- Job: clamp a stack of magnet rings on a fixed post inside a vacuum pump, keep a small safety bearing from falling out of the post, and stop the rotor if it rises.
- Distances run down from the stack's lower face. The rings are 23 mm outside and 17 mm inside.
- The post has an M16 x 1 thread from 1.5 mm down to its end at 7 mm. The safety bearing, 11 mm outside, sits flush in that end.
- A 4.7 mm shaft tip passes up through the bearing.
- The rotor's top nut, 14 mm over its flats, lies 9.2 mm down. Blades allow 1.2 mm of rise.
- Once the rotor rises more than 0.2 mm, the magnets drive it further up, by about 340 N per millimetre.
- The surrounding rotor bore is 24 mm and spins at 54,000 rpm, clockwise seen from above; a shock shifts it 0.15 mm.
- One per pump: 3,000 a year.

Three jobs fit into one turned ring. Its upper face clamps the magnets. At the bottom, a 1 mm lip closes in to a 9.5 mm hole, smaller than the 11 mm bearing and wide enough for the 4.7 mm shaft tip. The underside is the rotor's stop.

An overall height of 8.5 mm puts that stop 0.7 mm above the rotor's nut, inside the 1.2 mm the blades allow. The rotor then arrives with 340 x (0.7 - 0.2) = 170 N, which about 4.5 mm of engaged M16 x 1 thread carries easily. A relief behind the lip gives the threading tool room to run out, and the lip stays 0.5 mm clear of the post, so the nut tightens on the magnets. A spinning rotor that touches the stop drags this right-hand nut in the loosening direction, so it goes on with vacuum-grade thread lock.

The outside is 22 mm, 1 mm from the spinning bore. Six flats, 20 mm apart, are milled on the lower half for a spanner.

303 stainless is practically non-magnetic, so it doesn't short the magnets' field, and it stays bare in vacuum.

CAD program (build123d, mm):

```python
"""Magnet nut. Clamps the fixed magnets; its lip shuts the safety bearing in and stops a free rotor from rising.

z = 0 is the lip's underside and z points up; the stack's lower face lies at z = 8.5.
"""

from build123d import *

MAGNET_NUT = (16, 1, 22, 20, 8.5)
UP = (Align.CENTER, Align.CENTER, Align.MIN)
CUT = Mode.SUBTRACT


def make_ring(r0, r1, h):
    with BuildPart() as part:
        with BuildSketch():
            Circle(r1)
            Circle(r0, mode=CUT)
        extrude(amount=h)
    return part.part


def make_ring_nut(nut):
    d, _, outside, flats, h = nut
    with BuildPart() as part:
        add(make_ring(d / 2, outside / 2, h))
        with PolarLocations(flats / 2 + 2, 6, 30):
            Box(4, flats, h / 2, align=UP, mode=CUT)
    return part.part


NUT_LIP, NUT_RELIEF = (4.75, 1), (MAGNET_NUT[0] / 2 + 0.2, 1.5)  # radius and height

with BuildPart() as part:
    add(make_ring_nut(MAGNET_NUT))
    add(make_ring(NUT_LIP[0], NUT_RELIEF[0], NUT_LIP[1]))
    with Locations((0, 0, NUT_LIP[1])):
        Cylinder(*NUT_RELIEF, align=UP, mode=CUT)

result = part.part
```
